The floor frame of a motion platform is made of round tubes, clamped near their ends between saddled plates. This part sits in a tube's end and keeps the clamping bolts from crushing it.

- Tube: 60 mm outside, 54 mm bore, as drawn.
- Two M6 bolts cross the tube, 16 mm each side of its axis and 20 mm from its end. Each may pull 13 kN.
- The saddles round the tube are 60.1 mm across and run on past its end.
- Beyond the tube's end there is 5 mm of room. Inside, screw heads begin 60 mm in.
- It stays in the tube for life, in a dry room, under loads that reverse constantly.
- 480 are needed a year.

The bolts squeeze a 3 mm wall, so the tube needs a nearly solid core where they pass. I turn it from 6061 bar: it is round, and the tube is aluminium too.

The body is 53.75 mm across, which leaves 0.25 mm for a drawn bore and for adhesive, and 34 mm long, so that it runs 14 mm past the bolts. A 1 mm chamfer leads it in. A rim 4 mm thick and 59.8 mm across stops it at the tube's end and stays clear of the saddles.

The two 6.6 mm holes enter the round well off its middle, where a drill would wander. Each starts on an 8 mm spot face, 9.5 mm below the crown, just deep enough for a full flat floor. The 20 mm bore along the axis leaves 2.7 mm of metal beside each bolt hole.

The part in CadQuery (millimetres):

```python
"""Floor plug."""

import cadquery as cq

LEAD = 0.5  # lead-in chamfer of spigots and bores
TUBE_PLAY = 0.25  # play of a plug in a drawn tube
CLEAR = 6.6  # clearance hole of an M6 bolt

TUBE_D = 60
BOLT_X = 16  # bolts, each side of the tube's axis
PLUG_BORE = 20
TUBE_WALL = 3
PLUG_RIM, PLUG_LENGTH, BOLT_Z = 4, 34, 20
SPOT_D, SPOT_DEPTH = 8, 9.5  # spot faces that start the cross holes of plugs and spigots square, measured from the crown

plug_r = (TUBE_D - 2 * TUBE_WALL - TUBE_PLAY) / 2
rim_r = (TUBE_D - 0.2) / 2
bore_r = PLUG_BORE / 2

profile = [
    (bore_r, -PLUG_RIM + LEAD),
    (bore_r + LEAD, -PLUG_RIM),
    (rim_r - LEAD, -PLUG_RIM),
    (rim_r, -PLUG_RIM + LEAD),
    (rim_r, 0),
    (plug_r, 0),
    (plug_r, PLUG_LENGTH - 1),
    (plug_r - 1, PLUG_LENGTH),
    (bore_r, PLUG_LENGTH),
]

result = (
    cq.Workplane("XZ")
    .polyline(profile)
    .close()
    .revolve(360, (0, 0), (0, 1))
    # cross holes, from the crown at +Y
    .copyWorkplane(cq.Workplane("ZX", origin=(0, plug_r, BOLT_Z)))
    .pushPoints([(0, -BOLT_X), (0, BOLT_X)])
    .cboreHole(CLEAR, SPOT_D, SPOT_DEPTH)
)
```
